Please design the handle bar of a two-armed lever on a laboratory pipettor. The user presses it down to fit tips and lifts it to raise the head, many times an hour, often in gloves.

It sits between two flat arms whose inner faces are 142 mm apart. Each arm is 6 mm thick, with a round end 19 mm wide, countersunk on its outer side for an M5 screw 16 mm long on the bar's axis. The bar must also keep the arms parallel.

Design for 120 N from the hand at mid-span. It is wiped with 70% ethanol. One per station, 200 a year.

A plain round bar does this job. I choose 16 mm: a gloved hand closes round it easily, and it stays inside the 19 mm arm ends, so no edge stands out.

Its length is the 142 mm between the arms. Both ends are faced square, because these faces hold the arms parallel once the screws pull them up. Each end has an M5 thread 14 mm deep. The screw passes 6 mm of arm and enters the bar by 10 mm, twice its diameter.

Treated as a simple beam, the bar carries 120 x 142 / 4 = 4,260 N mm. With a section modulus of 402 mm³ that is 11 MPa, so aluminium 6061-T6 is ample and keeps the lever light. The outside is left as drawn, and black anodising protects it from hands and ethanol.

The model, in CadQuery:

```python
"""Grip."""

import cadquery as cq

PITCH = {2: 0.4, 2.5: 0.45, 3: 0.5, 4: 0.7, 5: 0.8, 6: 1, 8: 1.25}
ARM_X = 71
GRIP_D = 16
BAR_TAP = 14


def core_deep(m, deep):
    return deep + 2 * PITCH[m]


def tap(body, face, m, deep):
    return (
        body.faces(face)
        .workplane()
        .cboreHole(m - PITCH[m], m, deep, depth=core_deep(m, deep))
    )


grip = cq.Workplane("XY").circle(GRIP_D / 2).extrude(ARM_X, both=True)
for end in ("<Z", ">Z"):
    grip = tap(grip, end, 5, BAR_TAP)

result = grip
```
